- A platform in a robot's round nose for three small electronic units and the foot of an upright bracket.
- Datum: the centre of the nose's curve, in plan. The body wall around it has an inside radius of 116 mm.
- Behind: the battery's front face, 42.5 mm behind the datum. The battery is lifted straight up past the shelf.
- Below: four rubber buffers, 20 mm across, with M6 studs: two at 60 mm ahead and 55 mm to each side, two at 26 mm behind and 13 mm to each side. The bracket's foot shares the front pair.
- Units, on 2 mm feet: network switch 60 × 90 mm, screws 100 mm apart; inertial unit 30 × 30 mm, screws 40 mm apart; converter 46 × 32 mm, screws 56 mm apart. All take M3 × 6 screws from above.
- Load: 2 kg in all, with jolts of 5 g.

Wall and battery shape this plate. Its front is a half circle of 105 mm radius, 11 mm inside the wall. Its rear edge lies 36 mm behind the centre, which leaves 6.5 mm for the battery to pass.

It is one flat piece of 4 mm 5052, laser-cut and without a bend. Strength asks for less: 100 N midway between buffer rows 86 mm apart gives 2.2 N m, or about 4 MPa over a 200 mm width. The threads want the thickness. An M3 × 6 screw passes a 2 mm foot and then holds in 4 mm, which is eight turns, so no nuts have to be reached from below.

The network switch fills one side, and the converter and inertial unit the other. The outermost screw's centre still keeps 8 mm to the edge. Four 6.6 mm holes take the buffers' studs. The sheet is left bare, since it is hidden and dry.

The part in CadQuery (millimetres):

```python
"""Shelf. The nose points to -x, and the centre of its curve lies at x = -492, y = 0; the underside lies on z = 0."""

import cadquery as cq

CLEAR = {3: 3.4, 4: 4.5, 5: 5.5, 6: 6.6, 8: 8.2}
NOSE_X = -492
POSTS = [(-552, -55), (-552, 55), (-466, -13), (-466, 13)]
SHELF_T = 4
SHELF_HALF = 105
SHELF_REAR = -456
NETWORK = dict(at=(-504.5, 46), size=(60, 90, 25), holes=[(0, -50), (0, 50)], plugs=dict(zip(("computer", "supply", "turret", "head"), [(22, y) for y in (-30, -10, 10, 30)])))
INERTIAL = dict(at=(-508, -32), size=(30, 30, 14), holes=[(-20, 0), (20, 0)], plugs=dict(computer=(0, 0)))
CONVERTER_5 = dict(at=(-500, -75), size=(46, 32, 18), holes=[(-28, 0), (28, 0)], plugs=dict(display=(-12, 0), supply=(12, 0)))


def shifted(points, by):
    return [(x + by[0], y + by[1]) for x, y in points]


def screws_of(*units):
    return [p for unit in units for p in shifted(unit["holes"], unit["at"])]


UNIT_SCREWS = screws_of(NETWORK, INERTIAL, CONVERTER_5)

shelf = (
    cq.Workplane("XY")
    .moveTo(NOSE_X, -SHELF_HALF)
    .lineTo(SHELF_REAR, -SHELF_HALF)
    .lineTo(SHELF_REAR, SHELF_HALF)
    .lineTo(NOSE_X, SHELF_HALF)
    .threePointArc((NOSE_X - SHELF_HALF, 0), (NOSE_X, -SHELF_HALF))
    .close()
    .extrude(SHELF_T)
    .edges("|Z and >X")
    .fillet(5)
    .faces(">Z")
    .workplane(origin=(0, 0, 0))
    .pushPoints(POSTS)
    .hole(CLEAR[6])
    .faces(">Z")
    .workplane(origin=(0, 0, 0))
    .pushPoints(UNIT_SCREWS)
    .hole(3)
)

result = shelf
```
